- Needed: 20,000 a year, for the live upper contact of an outdoor 100 A fuse cutout.
- Job: takes current from the fuse's cap to a terminal pad, catches the cap when the fuse is swung shut, and lets it go when the cap sinks.
- Datum: axis of an M10 bolt with a 10 mm square neck, at the top face of a steel hood. x runs forward.
- Clamping: between hood and terminal pad, round the bolt.
- Way down: a slot in the 2 mm hood, x = 20 to 34, 29 mm wide.
- Cap: silvered, domed to a 17 mm radius, axis at x = 103, top at z = -26.5 when shut. It arrives from the front, rising a few millimetres, and may be 5 mm off centre.
- Spring: a coil, 10.5 mm outside, presses down with 60 N above the cap, round a stud with a 3 mm end that is fixed to this part.
- Travel at the cap: 3.5 mm up and down.

The part must conduct 100 A and flex, while the coil supplies the force. Beryllium copper strip, 28 × 1.2 mm, carries 3.0 A/mm². Over the 81 mm from its knee to the cap, 3.5 mm of travel costs about 130 MPa, so the travel hardly loads it.

The strip lies flat under the pad, bends down through the hood's slot and levels out at the cap. Its front end rises by 7 mm as a lip, so the arriving cap lifts the leaf instead of butting against it.

A dimple 3 mm deep with 45° sides catches the cap. It is 20 mm wide at its mouth, and the dome enters 2.5 mm. The sloping sides draw in a cap that arrives off centre. A 3.1 mm hole in the dimple's top takes the stud's end, and an 11 mm square the bolt's neck.

One thickness and 4 mm bend radii suit a progressive die. Silver plating afterwards keeps the contact resistance low outdoors.

The model, in CadQuery:

```python
"""Contact leaf. The brief's datum, the bolt's axis at the hood's top face, lies at x = 79, z = 264 here."""

import cadquery as cq

INSERT_Z = 256
FLAT_T = 12
UPPER_BOLT_X = 79
BOLT_SQUARE = 11
CORNER_R = 3
TUBE_X = 182
HOOD_T = 2
HOOD_TOP = INSERT_Z + FLAT_T / 2 + HOOD_T
LEAF_T, LEAF_W, LEAF_R, SEAT_Z = 1.2, 28, 4, 235
LEAF_KNEE = 101
DIMPLE_D, DIMPLE_H = 14, 3  # the cap enters 2.5, from up to 5 off centre
DIMPLE_TOP = SEAT_Z + LEAF_T + DIMPLE_H
TENON_D = 3
RIVET_PLAY = 0.1
LEAF_Z, LEAF_SEAT = HOOD_TOP + LEAF_T / 2, SEAT_Z + LEAF_T / 2
LEAF_LINE = [(62, LEAF_Z), (LEAF_KNEE, LEAF_Z), (159, LEAF_SEAT), (198, LEAF_SEAT), (220, 242.5)]


def strip(line, thickness, radius, width):
    """Sheet bent along a middle line, with that inside radius and round corners."""
    path = cq.Wire.makePolygon([cq.Vector(x, 0, z) for x, z in line]).fillet(radius + thickness / 2)
    (x0, z0), (x1, z1) = line[:2]
    start = cq.Plane(origin=(x0, 0, z0), xDir=(0, 1, 0), normal=(x1 - x0, 0, z1 - z0))
    bent = cq.Workplane(start).rect(width, thickness).sweep(path)
    corners = [
        bent.edges(cq.selectors.NearestToPointSelector((x, y, z))).val()
        for x, z in (line[0], line[-1])
        for y in (-width / 2, width / 2)
    ]
    return bent.newObject(corners).fillet(CORNER_R)


def dimple(z):
    return cq.Workplane(
        obj=cq.Solid.makeCone(DIMPLE_D / 2 + DIMPLE_H, DIMPLE_D / 2, DIMPLE_H, pnt=cq.Vector(TUBE_X, 0, z))
    )


rivet_hole = (
    cq.Workplane("XY", origin=(TUBE_X, 0, SEAT_Z))
    .circle((TENON_D + RIVET_PLAY) / 2)
    .extrude(DIMPLE_TOP - SEAT_Z)
)
bolt_hole = cq.Workplane("XY", origin=(UPPER_BOLT_X, 0, LEAF_Z)).box(BOLT_SQUARE, BOLT_SQUARE, LEAF_T)

leaf = (
    strip(LEAF_LINE, LEAF_T, LEAF_R, LEAF_W)
    .union(dimple(SEAT_Z + LEAF_T))  # dimple that seats the cap
    .cut(dimple(SEAT_Z))
    .cut(rivet_hole)
    .cut(bolt_hole)
)

result = leaf
```
